Inside a robot's upper arm, a 6 mm cable has to cross a running belt drive without ever touching it. Design what keeps them apart.

Take the large pulley's axis as datum, with heights measured from the arm's web. The small pulley is 88.3 mm along the arm. Both pulleys occupy heights 1 to 12 mm; the belt runs 16 mm from the datum axis and 10.4 mm from the other. The recess is 59 mm wide, and 70 mm wide between 60 and 130 mm along the arm, with a rounded end of 31 mm radius about the datum. A flat cover closes it at 22 mm.

The cable runs along the middle line above the drive, and is laid in with a 12 mm plug already fitted. The web can take M3 threads. The motor turns at up to 6,000 rpm. Quantity: 20 a year.

The load is only a cable's weight, but the shape has a thin floor, posts below and ribs above. At 20 a year I print it in PA12 powder, which needs no mould and no supports.

The floor is 1.2 mm thick and starts at 13 mm, 1 mm above the pulleys. Its outline is 58 mm wide with round ends and reaches 107 mm along the arm, past the small pulley. That leaves 0.5 mm to each side of the recess where it is 59 mm wide. Where it widens, the gap grows past 6 mm, but there the duct holds the cable in the middle.

Six posts carry it. Four plain ones, 5 mm thick, stand near the corners. Two of 9 mm stand at 50 mm along and 23 mm to each side, clear of the belt, and take M3 screws sunk below the floor.

On top, two ribs form a duct 6.4 mm wide from 58 to 100 mm. It is open upward, so the plug need not pass through it. The ribs end 0.4 mm under the cover, which keeps the cable in.

CAD program (build123d, mm):

```python
"""Cable tray. A partition over both pulleys, with a duct that the belt cover closes."""

import math
from build123d import *

UP = (0, 0, 1)
FAR = (0, 1, 0)
REAR = (1, 0, 0)
STANDS, HANGS = (Align.CENTER, Align.CENTER, Align.MIN), (Align.CENTER, Align.CENTER, Align.MAX)
SIDES = (-1, 1)


def at(x, y, z, way=UP):
    """A place whose z axis points along way: out of the face that a screw's head bears on."""
    return Location(Plane((x, y, z), x_dir=FAR if way[0] else REAR, z_dir=way))


def grid(place, dx, dy):
    return [place * Pos(x, y, 0) for x in sorted({-dx / 2, dx / 2}) for y in sorted({-dy / 2, dy / 2})]


def raised(places, height):
    return [place * Pos(0, 0, height) for place in places]


def polar(r, degrees):
    return r * math.cos(math.radians(degrees)), r * math.sin(math.radians(degrees))


CLEAR = {2: 2.4, 2.5: 2.9, 3: 3.4, 4: 4.5, 5: 5.5, 6: 6.6, 8: 9, 10: 11}
COUNTERBORE = {3: 6.2, 4: 7.8, 5: 9, 6: 11}
ARM_Y = 36
WEB = (9, 14)
TRAY_H = 13
TRAY_T = 1.2
TRAY_SCREWS = grid(at(50, 0, 4), 0, 46)


def disc(d, z0, z1, place=Pos(), mode=Mode.ADD):
    with Locations(place * Pos(0, 0, z0)):
        Cylinder(d / 2, z1 - z0, align=STANDS, mode=mode)


def block(xs, ys, zs, mode=Mode.ADD):
    with Locations((min(xs), min(ys), min(zs))):
        Box(*(abs(b - a) for a, b in (xs, ys, zs)), align=Align.MIN, mode=mode)


def bore(places, d, depth, start=0):
    with Locations(*raised(places, -start)):
        Cylinder(d / 2, depth, align=HANGS, mode=Mode.SUBTRACT)


def counterbored(places, m, grip, above):
    bore(places, CLEAR[m], grip)
    bore(places, COUNTERBORE[m], above, -above)


def upward(sketch, z0, z1, mode=Mode.ADD):
    extrude(Plane.XY.offset(z0) * sketch, z1 - z0, dir=UP, mode=mode)


def wrap(a, ra, b, rb, mode=Mode.ADD):
    """Adds to the sketch the outline of a band round two circles."""
    heading = math.degrees(math.atan2(b[1] - a[1], b[0] - a[0]))
    touch = math.degrees(math.acos((ra - rb) / math.dist(a, b)))
    spot = lambda centre, r, turn: Vector(centre) + Vector(polar(r, heading + turn))
    p, q, r, s = spot(a, ra, touch), spot(a, ra, -touch), spot(b, rb, -touch), spot(b, rb, touch)
    add(Face(Wire([Edge.make_three_point_arc(p, spot(a, ra, 180), q), Edge.make_line(q, r), Edge.make_three_point_arc(r, spot(b, rb, 0), s), Edge.make_line(s, p)])), mode=mode)


top = TRAY_H + TRAY_T
with BuildPart() as tray:
    with BuildSketch(mode=Mode.PRIVATE) as outline:
        wrap((0, 0), 29, (78, 0), 29)
    upward(outline.sketch, TRAY_H, top)
    for place in grid(Pos(42, 0, 0), 84, 52):
        disc(5, 0, TRAY_H, place)
    for place in TRAY_SCREWS:
        disc(9, -4, TRAY_H - 4, place)
    for side in SIDES:
        block((58, 100), (side * 3.2, side * 4.6), (top, ARM_Y - WEB[1] - 0.4))
    counterbored(TRAY_SCREWS, 3, 4, top - 4)

result = tray.part
```
